- A torsion spring between a loose gear and a collet on the same shaft. It keeps the teeth of a height gauge's measuring train in contact.
- Torque: about 5 N mm after 80° of winding; the train's drag is 0.8 N mm. It should barely change as the gear shifts by a degree or two.
- Datum: the gear's upper face, on the shaft's axis.
- Gear: 2 mm thick, with a 0.7 mm through hole 4.24 mm from the axis.
- Collet: a 5.5 mm core, and a flange from 1.9 to 2.8 mm with a 0.7 mm through hole, also 4.24 mm from the axis. When set, this hole stands 74° clockwise from the gear's, seen from the collet.
- Room: a plate lies at 2.9 mm. During assembly a 1 mm pin stands 5.5 mm from the axis.
- Indoors in a housing, 10 to 30 °C; 3,000 a year.

The spring has to be weak, steady and very flat. Wire of 0.4 mm, with 2.75 turns at 8.4 mm mean diameter when set, gives 200,000 x 0.4^4 / (64 x 8.4 x 2.75) = 3.5 N mm per radian. Wound 80°, or 1.4 rad, that is 4.8 N mm, six times the drag. A shift of one degree changes it by little over 1%.

The bending stress is 32 x 4.8 / (π x 0.4^3) = 760 MPa, which spring steel wire of this size carries.

When set, the coil is 8.8 mm across outside, so it clears the setting pin by 0.6 mm and the core by 1.25 mm. Its pitch of 0.45 mm then keeps the turns just apart, so they do not rub. It stands 1.64 mm high in the 1.9 mm space.

Each end turns through a small bend into a short leg along the axis, one down into the gear and one up into the collet. Free, the legs stand 4.6 mm from the axis, so the coil is squeezed a little to bring them into their holes. The wire is bent to its free shape and then stress-relieved, so the torque lasts.

The program draws the spring free, as it is bent: 910° of coil at 9.14 mm mean diameter and 0.49 mm pitch. Bent to its set shape, with 990° of coil, it would give no torque at all, against the 5 N mm needed. Turning the collet 80° anticlockwise, seen from its own side, with both legs already in their holes, closes the coil to 990° and 8.4 mm mean diameter. At that size the legs stand 4.24 mm from the axis without being squeezed, as their holes do.

The part in CadQuery (millimetres):

```python
"""Backlash spring. A torsion coil: one leg down in the gear, one up in the collet.

Drawn free; winding it by 80 degrees closes it to its set size.
z = 0 is the wire's centre at the foot of the coil, 0.3 mm above the gear's upper face.
"""

import math

import cadquery as cq

WIRE_D = 0.4
WIND_UP = 80
SET_R = 4.2
SET_ARC = 990
SET_PITCH = 0.45
WIRE_ARC = SET_ARC - WIND_UP
WIRE_R = SET_R * SET_ARC / WIRE_ARC  # the wire keeps its length
WIRE_PITCH = SET_PITCH * SET_ARC / WIRE_ARC  # and the coil its height
WIRE_BEND = 0.6
WIRE_LEG = 0.6
WIRE_H = WIRE_PITCH * WIRE_ARC / 360
LOWER_LEG = cq.Vector(WIRE_R, -WIRE_BEND, 0)
UPPER_ANGLE = math.radians(WIRE_ARC)
UPPER_LEG = cq.Vector(
    WIRE_R * math.cos(UPPER_ANGLE) - WIRE_BEND * math.sin(UPPER_ANGLE),
    WIRE_R * math.sin(UPPER_ANGLE) + WIRE_BEND * math.cos(UPPER_ANGLE),
    0,
)

turns = cq.Wire.makeHelix(WIRE_PITCH, WIRE_H, WIRE_R).Edges()[0]
edges = [turns]
for end, way, at in ((1, 1, UPPER_LEG), (0, -1, LOWER_LEG)):
    knee = cq.Edge.makeTangentArc(
        turns.positionAt(end),
        turns.tangentAt(end) * way,
        at + cq.Vector(0, 0, end * WIRE_H + way * WIRE_BEND),
    )
    bend_end = knee.endPoint()
    leg_dir = knee.tangentAt(1)
    tip = bend_end + leg_dir * WIRE_LEG
    edges += [knee, cq.Edge.makeLine(bend_end, tip)]

path = cq.Workplane(obj=cq.Wire.assembleEdges(edges))

result = (
    cq.Workplane(cq.Plane(origin=tip, normal=leg_dir))
    .circle(WIRE_D / 2)
    .sweep(path, transition="transformed")
)
```
